Please design the housing that carries a drive wheel's axle and centres its motor. Two go into each robot, 3,000 a year.

Datum: the outer face of a 3.04 mm steel cheek, outward positive, on the wheel axis. The gearmotor sits against the cheek's inner face. Its pilot is 25 mm across and 2 mm long, and it has four M4 threads on a 35 mm circle, on the diagonals. The cheek has a 27.8 mm hole. Two 6001 bearings (12 x 28 x 8) lie side by side, the outer one ending at 51 mm, and a screwed cap keeps them in. A 20 mm coupling turns inside, from 7.5 to 32.5 mm.

The wheel turns round the housing and leaves a radius of 27 mm. A rubber pad, 27.5 mm above the axis, stops the suspension against the housing after at least 5 mm of travel. Worst load: 245 N on the tyre, 46 mm out.

Motor and bearings must share one axis, or the coupling works at every turn. So I turn the 28 mm bearing seat, the 25 mm bore and the outside in one set-up, from 6061 bar. The bore runs on through a 27.5 mm spigot in the cheek's hole and takes the motor's pilot directly. The cheek's hole only clears the spigot and centres nothing. The spigot is 2.8 mm long, shorter than the cheek is thick, so the housing seats on the steel and not on the motor.

The seat is 16 mm deep for the two bearings, and the tyre load at 46 mm falls within it. Four 4.5 mm holes run the full 51 mm, so one set of long screws clamps cap, housing and cheek to the motor.

With an outside of 44 mm, 1.25 mm of wall remains between a hole and the seat, and 2.25 mm outside it. The wheel clears it by 5 mm, and the pad allows 5.5 mm of travel. The housing is anodised.

The part in CadQuery (millimetres):

```python
"""Wheel housing."""

import cadquery as cq

M4 = 4.5
MOTOR_PCD = 35
MOTOR_PILOT = 25
WHEEL_HOUSING_L, WHEEL_HOUSING_D, WHEEL_SPIGOT, SPIGOT_L = 51, 44, 27.5, 2.8


def housing(outer, length, bore, spigot, bearing, depth):
    """A round bearing housing: the spigot lies under z = 0, and the seat opens at the top. The bore centres the motor by its pilot."""
    r, s, b = outer / 2, spigot / 2, bearing / 2
    profile = [(bore / 2, 0.3 - SPIGOT_L), (bore / 2 + 0.3, -SPIGOT_L), (s - 0.3, -SPIGOT_L), (s, 0.3 - SPIGOT_L), (s, 0), (r - 0.5, 0), (r, 0.5),
               (r, length - 0.5), (r - 0.5, length), (b + 0.5, length), (b, length - 0.5), (b, length - depth), (bore / 2, length - depth)]
    return cq.Workplane("XZ").polyline(profile).close().revolve(360, (0, 0), (0, 1))


def make_wheel_housing():
    # seat for two 6001 bearings
    body = housing(WHEEL_HOUSING_D, WHEEL_HOUSING_L, MOTOR_PILOT, WHEEL_SPIGOT, 28, 16)
    holes = cq.Workplane("XY").polarArray(MOTOR_PCD / 2, 45, 360, 4).circle(M4 / 2).extrude(WHEEL_HOUSING_L)
    return body.cut(holes)


result = make_wheel_housing()
```
